Four legs round a hub carry each side of a 41 g toy spider, and this part supplies two opposite ones. The other two belong to an inner pair, which it crosses at right angles. Distances run outward along the axle from the toy's middle. The inner pair's disc, 13.6 mm across, has its face at 21.6 mm and a slot 5.2 mm wide, which opens to 7.4 mm round the axis and has its floor at 19.6 mm. One 1.7 mm screw with a 3.2 mm head, seated at 21.0 mm, clamps both pairs to the hub. A cap with a 5.2 mm spigot and two lugs 4.2 mm wide covers it. Its underside lies at 22.5 mm and its spigot ends at 21.1 mm; the lugs lie 4.1 to 5.65 mm from the axis, in line with this part's legs, and end at 22.15 mm. All feet must run on one circle of 110 mm and end within 95 mm of the middle. The drive gives at most 60 mN m, and feet get knocked. We need 400,000 a year.

Two opposite legs lie in one plane, so I part the mould in that plane, and one slide forms the ring with its pocket and notches. Nylon suits long thin legs that must flex and spring back.

The middle is a bar 5.0 mm wide with a 7.2 mm boss. It fills the inner pair's slot with 0.1 mm of play a side, so the pairs drive each other without relying on the screw's grip. A ring 11.8 mm across lies over it, with a 5.3 mm pocket for the screw's head and the cap's spigot, and notches for the lugs.

The thighs are up to 3.8 mm thick and the feet about 2 mm. At 60 mN m a foot sees only 60 / 55 = 1.1 N. A knock is worse: 4 N at the foot, 49 mm from the thigh's thin end of 2.6 x 3.1 mm with its small crest, gives about 75 MPa, close to where dry nylon yields. Thicker legs would take more, but would weigh more and look less like a spider's.

The part in CadQuery (millimetres):

```python
"""Outer legs. Two opposite legs under a notched ring; they cross the inner pair, and one screw holds both on the hub."""

import math
import cadquery as cq

DRAFT = 1.0
THIGH = [(5, 20.4, 2.7, 4.8), (10, 20.8, 2.9, 4.8), (15, 21.7, 3.2, 4.9), (20, 23.2, 3.7, 5.2), (25, 25.4, 3.8, 5.0), (30, 28.2, 3.3, 4.1),
         (34.5, 31.1, 2.6, 3.1), (37.4, 33.5, 2.6, 2.9)]
SHIN = [(38.3, 35.3, 2.7, 3.0), (38.3, 38, 2.8, 3.1), (38.9, 40.6, 3.0, 3.3), (40.6, 43, 3.0, 3.4), (43.5, 45.1, 2.7, 3.4), (46.4, 47, 2.5, 3.2),
        (49.3, 48.9, 2.0, 2.7)]
FOOT = [(48.9, 47.2, 1.1, 2.1), (49.1, 48, 1.9, 3.4), (50.2, 52, 2.0, 3.8), (51.1, 56, 2.2, 4.4), (52, 61, 2.5, 4.7), (52.9, 66, 2.3, 4.3),
        (53.6, 71, 1.9, 3.5), (54, 75, 1.7, 3.3), (54.2, 80, 1.8, 4.0), (54.1, 84.5, 1.7, 3.8), (53.9, 87.2, 1.4, 2.4), (53.8, 88.1, 0.7, 1.1)]
KNEE_AT, KNEE_D, KNEE_WIDTH = (38.3, 34.3), 5.0, 5.2
DIMPLE_D, DIMPLE_DEPTH = 2.2, 0.7
ANKLE_AT, ANKLE_D, ANKLE_WIDTH = (48.6, 51.5), 2.8, 3.0
SINEW = [(45.9, 46.9, 1.6, 1.7), (48.4, 50.6, 2.1, 1.9), (50.6, 56.8, 1.3, 1.5)]
THIGH_CREST = [(24, 26.1, 0.8, 1.0), (29, 29.3, 1.4, 1.6), (34, 32.3, 1.4, 1.5), (37, 34.1, 1.2, 1.4)]
THIGH_PAD = (17.5, 22.6, 2.0, 2.4)  # the ejector's pad: radius, y, diameter, height
GRIP_R = 53.9
GRIPS = [(76.5, 1.6, 2.2), (78.5, 2.2, 2.8), (80.5, 2.7, 3.1), (82.5, 2.3, 3.0), (84.5, 1.7, 2.6)]  # y, height, width
GRIP_LENGTH = 2.8
STAGGER = 1.3  # the outer pair stands this much further out, and the inner pair further in
ROOT_STEP = 0.6  # and its thighs start this much further out
RING_Y = 21.6
RING_D, CAP_Y = 11.8, 22.5
LUG_WIDTH, LUG_R, LUG_Y = 4.2, (4.1, 5.7), 22.1  # the cap's two lugs lie in the ring's notches
BAR_Y, BAR_WIDTH, BAR_BOSS_D = 19.6, 5.0, 7.2  # the crossing of the two leg pairs
HUB_SCREW_Y, SPIGOT_D = 21.0, 5.2  # the seat of the screw under the cap, and the cap's spigot round its head
PLAY = 0.1
SCREW_HOLE = 1.9


def eased(rows, lead, count):
    """Rows at even steps, on curves through the given ones that never overshoot them; the first `lead` columns set the steps."""
    steps = [math.dist(a[:lead], b[:lead]) for a, b in zip(rows, rows[1:])]
    rates = [[(v - u) / h for u, v in zip(a, b)] for a, b, h in zip(rows, rows[1:], steps)]
    slopes = [rates[0], *([2 * p * q / (p + q) if p * q > 0 else 0 for p, q in zip(a, b)] for a, b in zip(rates, rates[1:])), rates[-1]]
    out = []
    for i in range(count):
        s, k = i * sum(steps) / (count - 1), 0
        while k < len(steps) - 1 and s > steps[k]:
            s, k = s - steps[k], k + 1
        t, h = s / steps[k], steps[k]
        out.append([(1 + 2 * t) * (1 - t) ** 2 * a + t * (1 - t) ** 2 * h * p + t * t * (3 - 2 * t) * b + t * t * (t - 1) * h * q
                    for a, b, p, q in zip(rows[k], rows[k + 1], slopes[k], slopes[k + 1])])
    return out


def oval_loft(stations, fullness=2.0):
    """A loft through ovals; a station is a centre and two half axes."""
    turns = [2 * math.pi * (k + 0.5) / 8 for k in range(8)]
    shape = [[math.copysign(abs(v) ** (2 / fullness), v) for v in (math.cos(t), math.sin(t))] for t in turns]
    ovals = [cq.Edge.makeSpline([at + a * u + b * v for u, v in shape], periodic=True, parameters=list(range(9))) for at, a, b in stations]
    return cq.Solid.makeLoft([cq.Wire.assembleEdges([oval]) for oval in ovals])


def limb(rows, count=14, fullness=2.0):
    """A limb along a curve in the XY plane, through rows (x, y, thickness in the plane, width across it)."""
    rows = eased(rows, 4, count)
    up = cq.Vector(0, 0, 1)
    line = [cq.Vector(row[0], row[1], 0) for row in rows]
    ways = [(line[min(k + 1, count - 1)] - line[max(k - 1, 0)]).normalized() for k in range(count)]
    return oval_loft([(at, up * (row[3] / 2), way.cross(up) * (row[2] / 2)) for at, way, row in zip(line, ways, rows)], fullness)


def turned(profile, corner=0.0, corners=()):
    """A solid of revolution about Z through points (r, z); the points numbered in corners are rounded."""
    outline = cq.Wire.makePolygon([cq.Vector(r, 0, z) for r, z in profile], close=True)
    if corners:
        outline = outline.fillet2D(corner, [v for v in outline.Vertices() if any(math.dist((v.X, v.Z), profile[k]) < 1e-4 for k in corners)])
    return cq.Workplane("XZ").add(outline).toPending().revolve(360, (0, 0, 0), (0, 1, 0)).rotate((0, 0, 0), (0, 0, 1), 50)


def bore(d, start, end, last=0.15):
    """A hole along Z with a lead-in at its open end."""
    r = d / 2
    return turned([(0, start), (r, start), (r, end - last), (r + last, end), (0, end)])


def along_y(piece):
    """Turns a piece's Z to Y, which runs outward along the axle."""
    return piece.rotate((0, 0, 0), (1, 0, 0), -90)


def leg(stagger):
    """One leg in the XY plane, pointing along X: thigh, knuckle, shin, ankle and a foot with five grip ridges."""
    back = stagger - ROOT_STEP
    thigh, crest, (pad,) = ([(r, y - back * (KNEE_AT[0] - r) / (KNEE_AT[0] - THIGH[0][0]), *rest) for r, y, *rest in rows] for rows in (THIGH, THIGH_CREST, [THIGH_PAD]))
    pad_x, pad_y, pad_d, pad_height = pad
    pad_length = pad_height - 0.3
    face, dish = KNEE_WIDTH / 2, KNEE_WIDTH / 2 - DIMPLE_DEPTH
    knuckle = [(0, dish + 0.45), (0.35, dish + 0.4), (0.65, dish), (DIMPLE_D / 2 - 0.2, dish), (DIMPLE_D / 2, face), (KNEE_D / 2 - 0.35, face - 0.25)]
    ball = [(0, ANKLE_WIDTH / 2), (ANKLE_D / 2 - 0.2, ANKLE_WIDTH / 2 - 0.15)]
    body = (
        cq.Workplane(obj=limb(thigh, fullness=2.3))
        .union(cq.Workplane(obj=limb(crest, count=7)))
        .union(cq.Workplane(obj=cq.Solid.makeCone(
            pad_d / 2, pad_d / 2 + pad_length * math.tan(math.radians(2 * DRAFT)), pad_length,
            cq.Vector(pad_x, pad_y, -pad_height), cq.Vector(0, 0, 1))))
        .union(turned([*knuckle, (KNEE_D / 2, 0), *((r, -z) for r, z in knuckle[::-1])], 0.8, (5, 6, 7)).translate((*KNEE_AT, 0)))
        .union(cq.Workplane(obj=limb(SHIN, count=12, fullness=2.8)))
        .union(cq.Workplane(obj=limb(FOOT, count=30, fullness=2.2)))
        .union(cq.Workplane(obj=limb(SINEW, count=5)))
        .union(turned([*ball, (ANKLE_D / 2, 0), *((r, -z) for r, z in ball[::-1])], 0.8, (1, 2, 3)).translate((*ANKLE_AT, 0)))
    )
    for y, height, width in GRIPS:
        ridge = [(0, 1, 1), (0.4, 0.85, 0.95), (0.75, 0.55, 0.75), (1, 0.2, 0.35)]
        body = body.union(cq.Workplane(obj=oval_loft([
            (cq.Vector(GRIP_R - height * h, y + 0.4 * h, 0), cq.Vector(0, 0, width * w / 2), cq.Vector(0, GRIP_LENGTH * t / 2, 0))
            for h, t, w in ridge])))
    return body.translate((0, stagger, 0))


bar_plane = cq.Workplane("XZ", origin=(0, BAR_Y, 0))
bar_height = RING_Y + 0.3 - BAR_Y
bar = (
    bar_plane.rect(RING_D - 1.2, BAR_WIDTH).extrude(-bar_height)
    .union(bar_plane.circle(BAR_BOSS_D / 2).extrude(-bar_height))
    .faces("<Y").edges().chamfer(0.3)
)
ring = along_y(turned([(0, RING_Y), (RING_D / 2, RING_Y), (RING_D / 2, CAP_Y), (0, CAP_Y)], 0.25, (2,)))

lug_start, lug_end = LUG_R[0] - PLAY, RING_D / 2 + 0.05
lug_middle = (lug_start + lug_end) / 2
notches = (
    cq.Workplane("XZ", origin=(0, LUG_Y, 0))
    .pushPoints([(lug_middle, 0), (-lug_middle, 0)])
    .rect(lug_end - lug_start, LUG_WIDTH + 2 * PLAY)
    .extrude(-2)
    .intersect(cq.Workplane("XZ", origin=(0, LUG_Y, 0)).circle(RING_D / 2 + 0.04).extrude(-2))
)

outer_leg = leg(STAGGER)
result = (
    bar.union(ring)
    .union(outer_leg)
    .union(outer_leg.mirror("YZ"))
    .cut(notches)
    .cut(along_y(bore(SPIGOT_D + PLAY, HUB_SCREW_Y, CAP_Y, 0.2)))
    .cut(along_y(bore(SCREW_HOLE, BAR_Y, HUB_SCREW_Y, 0.15)))
)
```
